In a precision balance a coil hangs from a lever into a ring-shaped magnetic gap. This part carries the coil.

Depths are from the lever's underside, all round one axis.
- Lever: an M2.5 screw comes down through it on the axis and reaches 4 mm below it.
- Coil: enamelled copper, bore 26.8 mm, outside 31.2 mm, from 6.5 to 12.5 mm down. It is wound beforehand and slipped on.
- Inside the coil: a fixed steel pole, 24 mm across, its top 7 mm down.
- Outside: a fixed steel cup, bore 32.4 mm, floor 17 mm down.
- Above: a fixed lid from 1.5 to 3 mm down, with a slot 10 mm wide.
- It moves 0.1 mm up and down and touches nothing fixed.
- The coil pulls with 0.2 N and gives off 0.03 W.
- Each gram here counts as 5.5 g at the pan. It must not be magnetic, and should help to calm the lever.
- 3,000 a year.

Only 1.4 mm lies between the pole and the coil's bore, and the former needs air inside it. It is therefore a thin cup, turned from aluminium: not magnetic, light at about 4 g, and a good path for the coil's heat. Its closed ring also moves in the field, and the currents this induces damp the lever.

The skirt's wall is 0.8 mm thick, from 25 to 26.6 mm across. That leaves 0.5 mm to the pole and 0.1 mm all round for glue under the coil. A flange 0.8 mm thick carries the coil from below and ends flush with it, 0.6 mm from the steel cup. There is no upper flange, so the wound coil slips on over a 0.4 mm chamfer. The wire's enamel insulates the winding from the metal.

The cup's roof is 1 mm thick, with 1.5 mm of air to the pole below and to the lid above. A 7 mm hub rises through the lid's slot with 1.5 mm on either side. It is threaded for the lever's screw.

CAD program (CadQuery, mm):

```python
"""Coil former. z = 0 is the coil's underside and z points up; the lever's underside is at z = 12.5."""

import cadquery as cq

LEVER_Z = 34
COIL_Z = 21.5
COIL_H = 6
COIL_OD = 31.2
COIL_SEAT = 26.6
FORMER_T = 0.8
HUB_D = 7


def turned(*profile):
    """A body of revolution about z from (r, z) corners."""
    return cq.Workplane("XZ").polyline(profile).close().revolve(360, (0, 0, 0), (0, 1, 0))


FORMER_H, LEAD_IN = LEVER_Z - COIL_Z, 0.4

r, roof = COIL_SEAT / 2, COIL_H + 1

result = turned(
    (r - FORMER_T, -FORMER_T),
    (COIL_OD / 2, -FORMER_T),
    (COIL_OD / 2, 0),
    (r, 0),
    (r, roof + 1 - LEAD_IN),
    (r - LEAD_IN, roof + 1),
    (HUB_D / 2, roof + 1),
    (HUB_D / 2, FORMER_H),
    (1.25, FORMER_H),
    (1.25, roof),
    (r - FORMER_T, roof),
)
```
